An emergency stop button needs a housing sunk in a robot's 3 mm plastic cover. This cover is a round skirt that narrows upward: at the opening's centre its radius is 211.8 mm and its wall leans 24° from upright, so its face falls back about 4 mm at the opening's sides. All sizes are from the cover's outer face at the opening's centre; the opening is 86.4 × 84.4 mm with 32.2 mm corners. The button fits a 22 mm panel hole. Its 38 mm mushroom stands 20.5 mm over the panel, should end 1 mm outside the face, and is twisted by hand to release. A hinged strike cover turns on a 2 mm pin, 39.5 below centre and 3.5 outside the face, with a knuckle 16 mm wide. Pushed home, the cover's wall reaches 9 mm deep, and its edge, 1.2 mm wide over 80 mm, must land on something solid under a 250 N blow. 600 a year, wiped with disinfectant.

The mushroom's height fixes the depth. With the panel's surface 19.5 mm down, 20.5 − 19.5 leaves the top 1 mm proud. The floor is 2.5 mm thick, so the well is 22 mm deep, with a 22.3 mm hole.

A ledge about 3 mm wide runs round the sides and top at 9 mm depth and catches the cover's edge as the stroke ends. A 250 N blow gives 250 / (1.2 × 80) = 2.6 MPa there, little for ABS. Below the ledge at least 17 mm stays free round the mushroom for fingers.

Injection moulding gives the ledge, two hinge ears and a thin flange in one yellow piece. The ears stand 16.6 mm apart and are drilled 2.1 mm, so that the pin sits free in them. Holes of 1.98 mm would grip it, but they would keep the ABS round the pin stretched by 0.02 / 1.98 = 1%, and disinfectant can crack ABS that is held so. The pin's designer is asked for a head and a clip to hold it outside the ears, 24.3 mm apart, as the ears measure 24 mm over both. Each may be at most 5 mm across: the rim stands 0.5 mm outside the face, which leaves 3.5 − 2.5 − 0.5 = 0.5 mm under them. The flange reaches about 6 mm past the opening behind the cover and is bonded there, so a blow from outside loads the bond; that is to be tested.

The part in CadQuery (millimetres):

```python
"""Stop well."""

import math
import cadquery as cq

WALL = 3  # all large covers
BOND = 0.1  # glue line
WAIST_LOW = 428
SKIRT = [(246, 235), (234.5, 295, 350), (175.5, WAIST_LOW)]
SKIRT_LEAN = 24
STOP_Z, STOP_R = 346, 211.8
STOP_W, STOP_H, STOP_CORNER, STOP_DEPTH, STOP_LEDGE = 86, 84, 32, 22, -9
STOP_HINGE, STOP_SILL = (-39.5, 3.5), -37  # the cover's pin (up the slope, outward) and the well's lower edge

LEAN = math.radians(SKIRT_LEAN)
STOP_FACE = cq.Plane(origin=(0, STOP_R, STOP_Z), xDir=(-1, 0, 0), normal=(0, math.cos(LEAN), math.sin(LEAN)))


def stop_field(inset):
    """The stop's outline, a rectangle with round corners, moved inward by inset."""
    return (
        cq.Sketch()
        .rect(STOP_W - 2 * inset, STOP_H - 2 * inset)
        .vertices()
        .fillet(STOP_CORNER - inset)
    )


def tapered(*levels):
    """The stop's outline drawn through levels (height, inset), for draft."""
    sections = [stop_field(inset).moved(cq.Location(cq.Vector(0, 0, h))) for h, inset in levels]
    return cq.Workplane("XY").placeSketch(*sections).loft(ruled=True)


def stop_hollow(radius, *levels):
    """A hollow in the well or its cover, with a round edge at its floor, the first level."""
    return tapered(*levels).faces("<Z").edges().fillet(radius)


def under(inset):
    """The round body inside the skirt, moved inward by inset and seen from the stop's face."""
    foot, bend, top = [cq.Vector(p[0], p[1]) for p in SKIRT]
    lower, upper = (bend - foot).normalized(), (top - bend).normalized()
    reach = SKIRT[1][2] * math.tan(lower.getAngle(upper) / 2)
    lower_in = cq.Vector(-lower.y, lower.x) * inset
    upper_in = cq.Vector(-upper.y, upper.x) * inset
    a = foot + lower_in
    b = bend - lower * reach + lower_in
    c = bend + upper * reach + upper_in
    d = top + upper_in
    body = (
        cq.Workplane("XZ")
        .moveTo(0, a.y)
        .lineTo(a.x, a.y)
        .lineTo(b.x, b.y)
        .tangentArcPoint((c.x, c.y), relative=False)
        .lineTo(d.x, d.y)
        .lineTo(0, d.y)
        .close()
        .revolve(360, (0, 0), (0, 1))
        .rotate((0, 0, 0), (0, 0, 1), -90)
    )
    return cq.Workplane(obj=STOP_FACE.toLocalCoords(body.val()))


v, w = STOP_HINGE

well = tapered(
    (-STOP_DEPTH, 3.6), (STOP_LEDGE - 2.5, 3.1), (STOP_LEDGE - 1, 0.5), (0.5, 0.3)
).intersect(under(WALL + 1))

# the rim, which stands through the skirt
well = well.union(tapered((-10, 0), (0.5, 0.2)).cut(under(WALL + 1)))

# glue flange
flange_field = cq.Workplane("XY", origin=(0, 0, -25)).placeSketch(stop_field(-6)).extrude(30)
well = well.union(under(WALL + BOND).cut(under(WALL + 2.3)).intersect(flange_field))

pocket = stop_hollow(1.2, (-STOP_DEPTH + 2.5, 5.9), (STOP_LEDGE + 1, 5.5)).union(
    stop_hollow(0.8, (STOP_LEDGE, 2.6), (2, 2.4))
)
sill = (
    cq.Workplane("YZ")
    .polyline([(STOP_SILL + 0.6, -36), (60, -36), (60, 6), (STOP_SILL - 0.1, 6)])
    .close()
    .extrude(60, both=True)
)
well = well.cut(pocket.intersect(sill))
well = well.cut(cq.Workplane("XY", origin=(0, 0, -40)).circle(22.3 / 2).extrude(40))

ear = (
    cq.Workplane("YZ", origin=(8.3, 0, 0))
    .polyline([(v - 2.3, 0), (v + 2.5, 0), (v + 2.4, w + 2.4), (v - 2.3, w + 2.4)])
    .close()
    .extrude(12 - 8.3)
    .edges("|X")
    .edges(">Z")
    .fillet(2.3)
)
well = well.union(ear).union(ear.mirror("YZ"))

# free on the 2 mm pin, which a head and a clip hold outside the ears
well = well.cut(cq.Workplane("YZ", origin=(-15, v, w)).circle(2.1 / 2).extrude(30))

result = well
```
